Inside a robot's cabinet, a shelf carries a therapy generator and a row of rail-mounted relays, about 5 kg with leads. It is loaded on the bench, then slid in from the side.

Datum: the shelf's middle; x forward, y to the left.

- It rests on two square rails, 40 mm wide, running along x at y = ±200. They have flush M5 threads at x = ±110. The frame is welded, which can leave a thread 1 mm out of place.
- Posts leave 306 mm free along x. Over the rails the frame is 440 mm wide, and nothing may stick out past that.
- Generator: four M4 threads in its underside, at x = 16.5 and 121.5, y = ±115.
- Relay rail: along y at x = -75, with M5 screws at y = ±155.
- A comb that sorts the cables clips over the rear edge. It grips metal 2 mm thick and needs 10 mm of depth.

300 are needed each year.

The load is small, but a flat sheet across 360 mm between the rails would feel slack. I use 2 mm steel, DC01, cut by laser and bent up at front and rear.

The two lips run from rail to rail, 16 mm high. They raise the section's second moment from about 200 to 4,400 mm⁴, so 50 N spread over the shelf bends it by 0.03 mm instead of 0.7. The rear lip also gives the cable comb its 2 mm edge, deep enough to clip on.

The shelf is 294 mm long, which leaves 6 mm to the posts at each end while it slides in, and 436 mm wide, 2 mm short of the frame on each side.

It has ten holes: four of 7 mm over the rails' threads, four of 4.5 mm for the generator, and two of 5.5 mm for the relay rail. The sides over the rails stay flat, so it can pass in sideways.

The four holes over the rails are wide because the welded frame can be 1 mm out: 5.5 mm would let an M5 screw sit only 0.25 mm off, and 7 mm gives it the whole 1 mm. Washers of 15 mm, 1.2 mm thick, go under the screw heads to span them.

The part in CadQuery (millimetres):

```python
"""Lower shelf."""

import cadquery as cq

CLEARANCE = {2.5: 2.9, 3: 3.4, 4: 4.5, 5: 5.5, 6: 6.6, 8: 9, 10: 11, 12: 13.5}

TUBE = 40
REAR_X, FRONT_X, FRAME_Y = -316, 30, 200  # middles of the posts
RAIL_LONG = FRONT_X - REAR_X - TUBE
RAIL_X = (FRONT_X + REAR_X) / 2
SHELF_SCREW_X = (RAIL_X - 110, RAIL_X + 110)
SHELF_HOLE = 7  # an M5 screw floats 1 each way, for the welded frame; washers 15 x 1.2 lie under the heads
SHEET = 2
BEND = 2
SHELF, SHELF_LIP = (RAIL_LONG - 12, 2 * FRAME_Y + TUBE - 4), 16
DIN_X = -218
DIN_SCREW_Y = 155
GENERATOR = dict(size=(135, 260, 100), at=(-74, 0))
UNIT_EDGE = 15


def unit_screws(unit):
    (x, y), (long, wide, _) = unit["at"], unit["size"]
    return [(x + a * (long / 2 - UNIT_EDGE), y + b * (wide / 2 - UNIT_EDGE)) for a in (-1, 1) for b in (-1, 1)]


def from_middle(spots):
    """x and y, from the shelf's middle."""
    return [(x - RAIL_X, y) for x, y in spots]


frame_spots = from_middle([(x, side * FRAME_Y) for x in SHELF_SCREW_X for side in (-1, 1)])
unit_spots = from_middle(unit_screws(GENERATOR))
din_spots = from_middle([(DIN_X, side * DIN_SCREW_Y) for side in (-1, 1)])

# a bent U, open upward, with its outside on z = 0
inside = (
    cq.Workplane("XY", origin=(0, 0, SHEET))
    .box(SHELF[0] - 2 * SHEET, SHELF[1], SHELF_LIP - SHEET, centered=(True, True, False))
    .faces("<Z").edges("|Y").fillet(BEND)
)
shelf = (
    cq.Workplane("XY")
    .box(SHELF[0], SHELF[1], SHELF_LIP, centered=(True, True, False))
    .faces("<Z").edges("|Y").fillet(BEND + SHEET)
    .cut(inside)
)

result = (
    shelf.copyWorkplane(cq.Workplane("XY", origin=(0, 0, SHEET)))
    .pushPoints(frame_spots).hole(SHELF_HOLE)
    .pushPoints(unit_spots).hole(CLEARANCE[4])
    .pushPoints(din_spots).hole(CLEARANCE[5])
)
```
